Two cable chains, a sensor box and some air tubes meet on a robot's carriage, above a motor drive. They need a common place to stand.

Datum: u outward from the carriage plate's back face, v from the upright chain's middle toward the beam's tip, z = 0 at the standing surface.
- Carriage plate: M5 threads at z = -14, v = -5, 90 and 152.
- Horizontal chain: M4 screws from above at u = 129, v = 142 and 154; 30 N.
- Upright chain's post: M4 from above at u = 95, v = ±10; 20 N, 63 mm out.
- Sensor box: M4 from above at u = 25, v = 29 and 121.
- Two 6 mm tubes pass down near u = 71, v = 92.
- The drive below reaches up to z = -16.
- The carriage speeds up at 5 m/s2. 300 a year.

The drive leaves only 13 mm under a 3 mm sheet, so ribs or gussets below are out. A single sheet with one bend has to be stiff enough alone. The short leg hangs down the carriage plate and takes three M5 screws; the long one reaches out 157 mm and is 193 mm wide.

The two chains bend the sheet at the fold with about 5 N m, which on 193 x 3 mm is 18 N/mm2. The tip under the outer chain sags about 0.3 mm. Two millimetres would hold too, but would sag more than three times as much and shake with the chain.

All the screws on top are M4, and 3 mm of soft sheet is thin for a thread that gets reopened at service. Clinch nuts pressed in from below have no more thread, about 3 mm, but it is in harder steel, and they fit above the drive. The tubes pass through a 30 x 26 mm opening with 8 mm corners. Its laser-cut rim could still chafe them, so both its edges must be deburred before painting. DC01, laser-cut, bent and painted.

The part in build123d (millimetres):

```python
"""Chain shelf, drawn where it sits on the robot: the brief's u = -71 - x, v = -310 - y, and its standing surface is at z = 680 here."""

import functools
import math
from build123d import *

RIGHT, LEFT, BACK, FRONT, UP, DOWN = (1, 0, 0), (-1, 0, 0), (0, 1, 0), (0, -1, 0), (0, 0, 1), (0, 0, -1)
CUT = Mode.SUBTRACT
CROSS_RANGE = (-320, 130)
CLEAR = {3: 3.4, 4: 4.5, 5: 5.5, 6: 6.6, 8: 9, 10: 11, 12: 14}
COUNTERBORE = {4: 8, 5: 10, 6: 11, 8: 15}
CLINCH_HOLE = 5.4
CAP_WALL = 3
CAP_PLAY = 0.4
HG20 = dict(series="HG", block="HA", size=20, high=17.5, screw=5, sink=(9.5, 8.5), total=30, wide=44, long=92, holes=(50, 32), deep=6, kg_m=2.21, grams=390)
EG20 = dict(series="EG", block="CA", size=20, high=15.5, screw=5, sink=(9.5, 8.5), total=28, wide=42, long=69, holes=(32, 32), deep=7, kg_m=2.08, grams=240)
EG15 = dict(series="EG", block="CA", size=15, high=12.5, screw=4, sink=(7.5, 5.3), total=24, wide=34, long=57, holes=(26, 26), deep=6, kg_m=1.25, grams=150)
PEDESTAL_TOP = 286
BEAM_H = 90
BEAM_TOP = PEDESTAL_TOP + BEAM_H
RAIL_BAR_T = 8
RAIL_BAR_SKIM = 1
SHOULDER_H = 3
SEAT_Z = BEAM_TOP + RAIL_BAR_T - RAIL_BAR_SKIM - SHOULDER_H
TRAY_Z = 256
PLATE_Y = (-73, 239)
PLATE_T = 15
PLATE_UNDER = SEAT_Z + HG20["total"]
PLATE_TOP = PLATE_UNDER + PLATE_T
HOOD_T = 1.5
WALL_T = 2
HOOD_X = (-143, 139)
HOOD_TOP = 707
HOOD_BEVEL = (34, 579)
HOOD_Y = (PLATE_Y[0] - WALL_T, PLATE_Y[1] + WALL_T)
CHAIN_Y = 162
CROSS_X = (-165, -95)
CROSS_CHAIN_X = -200
CROSS_TRAY_Z = 444
NOSE_SCREWS = [(x, -969, PLATE_TOP + 0.2) for x in (-146, -114)]
SADDLE_X = (CROSS_X[1] + EG15["total"], CROSS_X[1] + EG15["total"] + 20)
SHELF_Z, SHELF_X, SHELF_Y, SHELF_T = 680, -228, (-478, -285), 3
SHELF_SCREWS = [(SADDLE_X[0], y, 666) for y in (-462, -400, -305)]
COVER_X = 48
COVER_RECESS = 3
COVER_SIDE_SCREWS = [(COVER_X, -406, z) for z in (444, 558, 671)]
ARM_W = 40
ARM_LEFT = SADDLE_X[1] + EG20["total"]
ARM_X = ARM_LEFT + ARM_W / 2
ARM_RIGHT = ARM_LEFT + ARM_W
LIFT_CHAIN_Y = -310
WRIST_W = 60
TOOL_SOCKET_AT = (ARM_X - WRIST_W / 2, -360, 195)
BOX_X = (-20, 475)
BOX_Y = (82, 268)
BOX_Z = (54, 245)
BOX_T = 2
BOX_WALL = BOX_Y[0] + BOX_T
LID_SCREWS = [(x, BOX_Y[1], z) for x in (5, 205, 405) for z in (BOX_Z[0] + 11, BOX_Z[1] - 11)]
END_SCREWS = [((436, BOX_Y[0], 99), FRONT), ((436, BOX_Y[0], 200), FRONT), ((436, 230, BOX_Z[1]), UP), ((436, 230, BOX_Z[0]), DOWN)]
MACHINE_PLUG = (116, 86)
SERVO_XS = (195, 245, 295)
SERVO_Z = 150
SERVO_SIZE = (40, 120, 135)
ENTRY_AT, ENTRY_SIZE = (262, 162, BOX_Z[1]), (190, 70)
CHAINS = {"traverse": (50, 76, 35, 18), "cross": (40, 52, 30, 18), "lift": (32, 36, 22, 30)}
CHAIN_BAR = 2
CHAIN_TAIL = 44
CHAIN_SCREW_XS = (26, 38)
CABLE_CLAMP_FOOT = 1
PLANES = {"x": (Plane.YZ, 1, RIGHT), "y": (Plane.XZ, -1, BACK), "z": (Plane.XY, 1, UP)}


def round_corner(before, corner, after):
    """A sharp corner's point, or the three points of its arc."""
    at, r = Vector(*corner[:2]), corner[2] if len(corner) > 2 else 0
    if not r:
        return [at]
    a, b = ((Vector(*q[:2]) - at).normalized() for q in (before, after))
    half = math.radians(a.get_angle(b)) / 2
    return [at + a * (r / math.tan(half)), at + (a + b).normalized() * (r / math.sin(half) - r), at + b * (r / math.tan(half))]


def prism(axis, corners, a, b, mode=Mode.ADD, draft=0):
    """An outline of corners (u, v) or (u, v, radius), extruded along the axis from a to b."""
    plane, sign, way = PLANES[axis]
    with BuildSketch(plane.offset(sign * min(a, b))) as sketch:
        with BuildLine():
            arcs = [round_corner(*three) for three in zip(corners[-1:] + corners, corners, corners[1:] + corners[:1])]
            for arc, following in zip(arcs, arcs[1:] + arcs[:1]):
                if len(arc) == 3:
                    ThreePointArc(*arc)
                if (arc[-1] - following[0]).length > 1e-6:
                    Line(arc[-1], following[0])
        make_face()
    return extrude(sketch.sketch, abs(b - a), dir=way, taper=draft, mode=mode)


def rectangle(us, vs, r=0):
    return [(us[0], vs[0], r), (us[1], vs[0], r), (us[1], vs[1], r), (us[0], vs[1], r)]


def about(middle, size):
    return (middle - size / 2, middle + size / 2)


def turned(profile, mode=Mode.ADD):
    """A profile of (radius, z), revolved about z."""
    with BuildSketch(Plane.XZ) as sketch:
        Polygon(*profile, align=None)
    revolve(sketch.sketch, Axis.Z, mode=mode)


def hole(points, out, d, depth, blind=False, tap=0, ream=False, sink=None, cone=0):
    """Holes into the face that looks toward out. tap: the pitch; sink: a counterbore (d, depth); cone: a countersink's d."""
    core, end = d - tap - 0.2 * ream * blind, depth + (3 * tap + 2 * ream) * blind
    mouth = [(sink[0] / 2, 0), (sink[0] / 2, -sink[1]), (d / 2, -sink[1])] if sink else [(max(cone, d) / 2, 0), (d / 2, (d - cone) / 2)][: 1 + bool(cone)]
    floor = [(core / 2, -depth), (core / 2, -end)] if (tap or ream) and blind else []
    point = core / 2 * math.tan(math.radians(20)) * blind
    with BuildPart(mode=Mode.PRIVATE) as cutter:
        turned([(0, 0), *mouth, (d / 2, -depth), *floor, (0, -end - point)])
    add([place * cutter.part for place in spots(points, out)], mode=CUT)


def cleared(points, out, size, depth, sunk=0):
    hole(points, out, CLEAR[size], depth, sink=(COUNTERBORE[size], sunk) if sunk else None)


def clinch_holes(sheet):
    t, seats = CLINCH_SEATS[sheet]
    for points, out in seats:
        hole(points, out, CLINCH_HOLE, t)


def folded(axis, line, t, a, b, r=0):
    """Sheet t thick along a middle line of corners, bent to the inside radius r."""
    r, line, sides = r or t, [Vector(*p) for p in line], ([], [])
    ways = [(q - p).normalized() for p, q in zip(line, line[1:])]
    for p, before, after in zip(line, ways[:1] + ways, ways + ways[-1:]):
        mitre, turn = Vector(-before.Y - after.Y, before.X + after.X) / (1 + before.dot(after)), before.cross(after).Z
        for side, sign in zip(sides, (1, -1)):
            q = p + mitre * (sign * t / 2)
            side.append((q.X, q.Y, 0 if abs(turn) < 1e-6 else r if turn * sign > 0 else r + t))
    prism(axis, sides[0] + sides[1][::-1], a, b)


def spots(points, out=UP):
    return [Location(Plane(p, z_dir=out)) for p in points]


def frame(at, x, z):
    return Location(Plane(at, x, z))


def moved(points, way, by):
    return [tuple(Vector(p) + Vector(way) * by) for p in points]


def placed(places, points):
    return [tuple((place * Pos(p)).position) for place in places for p in points]


PIECES = {}
SHEET = "steel DC01"
PAINT = "#dcdcdc paint"


def listed(shape, name, **entry):
    shape.label = name
    PIECES[name] = entry
    return shape


def made(name, material, finish, **more):
    def wrap(make):
        return functools.cache(functools.wraps(make)(lambda: listed(make(), name, folder=make.__name__[5:], material=material, finish=finish, **more)))

    return wrap


UNIT_EAR = 6
UNITS = {
    "Power supply": ([frame((15, BOX_WALL, SERVO_Z), LEFT, BACK)], (45, 120, 110)),
    "Circuit breaker": ([frame((70, BOX_WALL, 119), LEFT, BACK)], (36, 60, 75)),
    "Contactor": ([frame((122, BOX_WALL, 119), LEFT, BACK)], (45, 60, 85)),
    "Safety relay": ([frame((160, BOX_WALL, 168), LEFT, BACK)], (23, 90, 115)),
    "Mains filter": ([frame((96, BOX_WALL, 190), UP, BACK)], (50, 75, 40)),
    "Servo drive": ([frame((x, BOX_WALL, SERVO_Z), LEFT, BACK) for x in SERVO_XS], SERVO_SIZE),
    "Motion controller": ([frame((333, BOX_WALL, SERVO_Z), LEFT, BACK)], (26, 120, 120)),
    "Braking resistor": ([frame((110, 232, BOX_Z[0] + BOX_T), FRONT, UP)], (26, 130, 18)),
    "Filter regulator": ([frame((BOX_X[0], 190, 150), FRONT, LEFT)], (40, 110, 50)),
    "Valve manifold": ([frame((-50, 180, PLATE_TOP), RIGHT, UP)], (58, 66, 48)),
    "Vacuum ejector": ([frame((118, 75, PLATE_TOP), RIGHT, UP)], (22, 50, 55)),
    "Sensor box": ([frame((-96, -385, SHELF_Z), RIGHT, UP)], (28, 80, 22)),
    "Tool socket": ([frame(TOOL_SOCKET_AT, FRONT, LEFT)], (22, 50, 14)),
}


def unit_feet(*names, above=0):
    return [p for name in names for p in placed(UNITS[name][0], [(0, y * (UNITS[name][1][1] / 2 + UNIT_EAR), above) for y in (-1, 1)])]


CHAIN_STARTS = {
    "traverse": frame((HOOD_X[1] + CHAIN_TAIL + 2, CHAIN_Y, PLATE_UNDER + CHAINS["traverse"][2] / 2), RIGHT, UP),
    "cross": frame((CROSS_CHAIN_X, SHELF_Y[0] - 12, SHELF_Z + CHAINS["cross"][2] / 2), FRONT, UP),
    "lift": frame((-134, LIFT_CHAIN_Y, 750), UP, LEFT),
}
CHAIN_DROPS = {
    "traverse": PLATE_UNDER - TRAY_Z - BOX_T,
    "cross": SHELF_Z - CROSS_TRAY_Z,
    "lift": ARM_RIGHT - CHAINS["lift"][2] / 2 - CHAIN_STARTS["lift"].position.X,
}
CHAIN_REACH = {"traverse": 566, "cross": -46, "lift": 690}  # how far along the start's x the far pin lies at home
SAG_R, SAG_ANGLE, SAG_RUN = 150, 22, 185


def chain_pins(axis, travel=0):
    """The pins (x, z) of a chain at that travel of its axis: a straight, the crosswise chain's sag, the bend, and a straight back."""
    pitch, _, _, links = CHAINS[axis]
    reach = CHAIN_REACH[axis] + (-travel if axis == "traverse" else travel)
    share = min(1, max(0, 1 - travel / CROSS_RANGE[0])) * (axis == "cross")
    sag, slope = math.radians(SAG_ANGLE) * math.sqrt(share), SAG_RUN * share
    r = (CHAIN_DROPS[axis] - SAG_R * (1 - math.cos(sag)) - slope * math.sin(sag)) / (1 + math.cos(sag))

    def point(s, run):
        first, down = min(max(s - run, 0) / SAG_R, sag), min(max(s - run - SAG_R * sag, 0), slope)
        rest = max(s - run - SAG_R * sag - slope, 0)
        second = min(rest / r, math.pi - sag)
        x = min(s, run) + SAG_R * math.sin(first) + down * math.cos(sag) + r * (math.sin(sag + second) - math.sin(sag)) - (rest - r * second)
        return x, -SAG_R * (1 - math.cos(first)) - down * math.sin(sag) - r * (math.cos(sag) - math.cos(sag + second))

    def walk(run):
        pins, s = [(0, 0)], 0
        for _ in range(links):
            step = pitch
            for _ in range(5):
                step *= pitch / math.dist(point(s + step, run), pins[-1])
            s += step
            pins.append(point(s, run))
        return pins

    run = max(reach, 0)
    for _ in range(12):
        run += (reach - walk(run)[-1][0]) / 2
    return walk(run)


def chain_headings(axis, travel=0):
    pins = chain_pins(axis, travel)
    return [math.degrees(math.atan2(abs(b[1] - a[1]), b[0] - a[0])) for a, b in zip(pins, pins[1:])]


def chain_places(axis):
    """Each link, and last the end bracket."""
    return [CHAIN_STARTS[axis] * Pos(x, 0, z) * Rot(0, heading, 0) for (x, z), heading in zip(chain_pins(axis), chain_headings(axis) + [180])]


def chain_screws(axis, end, inside=False):
    """The screws of the first or the last bracket: under its floor, or inside on the cable clamp's foot."""
    side = 1 if end or axis == "lift" else -1
    z = side * (CHAINS[axis][2] / 2 - (CHAIN_BAR + CABLE_CLAMP_FOOT) * inside)
    return placed([chain_places(axis)[-1] if end else CHAIN_STARTS[axis]], [(x if end else -x, 0, z) for x in CHAIN_SCREW_XS])


SLOPE = (Vector(HOOD_BEVEL[0], 0, HOOD_TOP) - Vector(0.7, 0, HOOD_T), Vector(HOOD_X[1], 0, HOOD_BEVEL[1]) - Vector(HOOD_T, 0, 0.5))
SLOPE_WAY = (SLOPE[1] - SLOPE[0]).normalized()
SLOPE_OUT = Vector(-SLOPE_WAY.Z, 0, SLOPE_WAY.X)
HOOD_INSIDE = (HOOD_X[0] + HOOD_T, HOOD_X[1] - HOOD_T, HOOD_TOP - HOOD_T)
CLEAT_SCREWS, HOOD_SCREW_YS = [(-130, HOOD_Y[0], z) for z in (590, 630, 692)], (PLATE_Y[0] + 12, PLATE_Y[1] - 12)
HOOD_LEFT_SCREWS = [(HOOD_X[0], HOOD_SCREW_YS[1], z) for z in (450, 680)] + [(HOOD_X[0], HOOD_SCREW_YS[0], z) for z in (610, 680)]


def hood_screws(y):
    """Two on the slope and two on the right wall, on the inner face of the shell."""
    slope = [tuple(at + Vector(0, y, 0)) for at in (SLOPE[0] + SLOPE_WAY * 22, SLOPE[1] - SLOPE_WAY * 26)]
    return slope, [(HOOD_INSIDE[1], y, z) for z in (441, 536)]


SHELF_GATE = (-142, -402)  # where the vacuum line passes to its filter


def chain_post_screws(above=0):
    return [(CHAIN_STARTS["lift"].position.X - 32, LIFT_CHAIN_Y + y, SHELF_Z + above) for y in (-10, 10)]


@made("Chain shelf", SHEET, PAINT)
def make_chain_shelf():
    x, z = SADDLE_X[0] - SHELF_T / 2, SHELF_Z - SHELF_T / 2
    with BuildPart() as p:
        folded("y", [(x, 660), (x, z), (SHELF_X, z)], SHELF_T, *SHELF_Y)
        prism("z", rectangle(about(SHELF_GATE[0], 30), about(SHELF_GATE[1], 26), 8), z - SHELF_T, SHELF_Z, CUT)
        cleared(moved(SHELF_SCREWS, LEFT, SHELF_T), LEFT, 5, SHELF_T)
        clinch_holes("Chain shelf")
    return p.part


STAY_X = COVER_X - COVER_RECESS - CAP_WALL
BOX_UNITS = ("Power supply", "Circuit breaker", "Contactor", "Safety relay", "Mains filter", "Servo drive", "Motion controller")
ENTRY_SCREWS = [(ENTRY_AT[0] + x * (ENTRY_SIZE[0] / 2 + 7), ENTRY_AT[1] + y * 25, ENTRY_AT[2]) for x in (-1, 1) for y in (-1, 1)]
PLUG_SCREWS = [(BOX_X[1], MACHINE_PLUG[0] + y, MACHINE_PLUG[1] + z) for y, z in ((-11, -20), (11, 20))]
CLINCH_SEATS = {
    "Traverse tray": (BOX_T, [(chain_screws("traverse", True), UP)]),
    "Cross tray": (BOX_T, [(chain_screws("cross", True), UP)]),
    "Chain shelf": (SHELF_T, [(chain_screws("cross", False) + chain_post_screws() + unit_feet("Sensor box"), UP)]),
    "Head bracket": (BOX_T, [(chain_screws("lift", True), LEFT)]),
    "Hood front": (WALL_T, list(zip(hood_screws(HOOD_SCREW_YS[0]), (tuple(SLOPE_OUT), RIGHT)))),
    "Hood back": (WALL_T, list(zip(hood_screws(HOOD_SCREW_YS[1]), (tuple(SLOPE_OUT), RIGHT))) + [(moved(HOOD_LEFT_SCREWS[:2], RIGHT, HOOD_T), LEFT)]),
    "Hood cleat": (WALL_T, [(moved(CLEAT_SCREWS, BACK, WALL_T), FRONT), (moved(HOOD_LEFT_SCREWS[2:], RIGHT, HOOD_T), LEFT)]),
    "Cover stay": (BOX_T, [([(STAY_X, y, z) for _, y, z in COVER_SIDE_SCREWS], RIGHT)]),
    "Nose stay": (BOX_T, [([(x, y, PLATE_TOP + CAP_WALL + CAP_PLAY) for x, y, _ in NOSE_SCREWS], DOWN)]),
    "Control box": (BOX_T, [(unit_feet(*BOX_UNITS) + LID_SCREWS[1::2], BACK), (ENTRY_SCREWS, UP), *[([at], out) for at, out in END_SCREWS[:-1]]]),
    "Box floor": (BOX_T, [(unit_feet("Filter regulator"), LEFT), (LID_SCREWS[::2], BACK), (unit_feet("Braking resistor"), UP), ([END_SCREWS[-1][0]], DOWN)]),
    "Box end": (BOX_T, [(PLUG_SCREWS, RIGHT)]),
}

result = make_chain_shelf()
```
